Inside an airless robot tyre, something has to back the thin tread so that it doesn't fold under the wheel's load of 16 N, or 48 N at worst. Measured from the wheel's mid-plane, the rim offers a well 50 mm across and 43 mm wide. The tyre's inner crown is 111 mm across at the middle and falls to about 107 mm at 17.7 mm to either side; its hollow is 60 mm wide at most. The piece must go in through the tyre's 54 mm opening before the tyre is pulled on the rim. It stays shut in for the tyre's life, between 0 and 40 °C. One goes in each of six wheels, for 9,000 a year.

Only a very soft piece can be squeezed through a 54 mm hole and spring back to 111 mm, so this is a ring of soft polyurethane foam. It is foamed to shape in a shut mould, since its curved crown would be awkward to cut from sheet.

The crown follows the inside of the tread, so the load spreads over it without a hard edge. The bore is 50 mm at the middle and sits in the rim's well. It opens by 1° to each side, which lets both mould halves draw from a parting line on the crown.

I make it 35 mm wide, not the full 60 mm. It then backs the flat part of the tread and leaves about 13 mm free on each side, where the sidewalls can bulge. The edges are rounded by 3 mm. How firm the foam should be is to be settled on a loaded wheel.

The model, in OpenSCAD:

```openscad
// Foam insert. Stands in the rim's well and backs the tread.

$fn = 96;

DRAFT = 1;
WELL_D = 50;
TYRE_D = 120;        // over the lugs
TYRE_W = 64;         // over the bulge of the sidewalls
TYRE_WALL = 1.5;
CROWN_SHARE = 0.58;  // of the width, between the shoulders
CROWN_DROP = 1.8;
LUG_H = 3;
FOAM_R = 3;
CROWN_STEPS = 32;

function drafted(length) = length * tan(DRAFT);

// Half the width of the crown, `inset` under the outside of the carcass.
function crown_half(inset) = CROWN_SHARE * (TYRE_W / 2 - inset);

// Parabola across the crown of the carcass, `inset` under its outside.
function tread_line(inset) =
    let (crown = TYRE_D / 2 - LUG_H - inset, half = crown_half(inset))
    [for (i = [0 : CROWN_STEPS])
        let (t = 2 * i / CROWN_STEPS - 1)
        [crown - CROWN_DROP * t * t, half * t]];

module section() {
    half = crown_half(TYRE_WALL);
    bore = WELL_D / 2 + drafted(half);

    offset(r = FOAM_R)
        offset(delta = -FOAM_R)
            polygon(concat(
                tread_line(TYRE_WALL),
                [[bore, half], [WELL_D / 2, 0], [bore, -half]]
            ));
}

rotate_extrude($fn = 240)
    section();
```
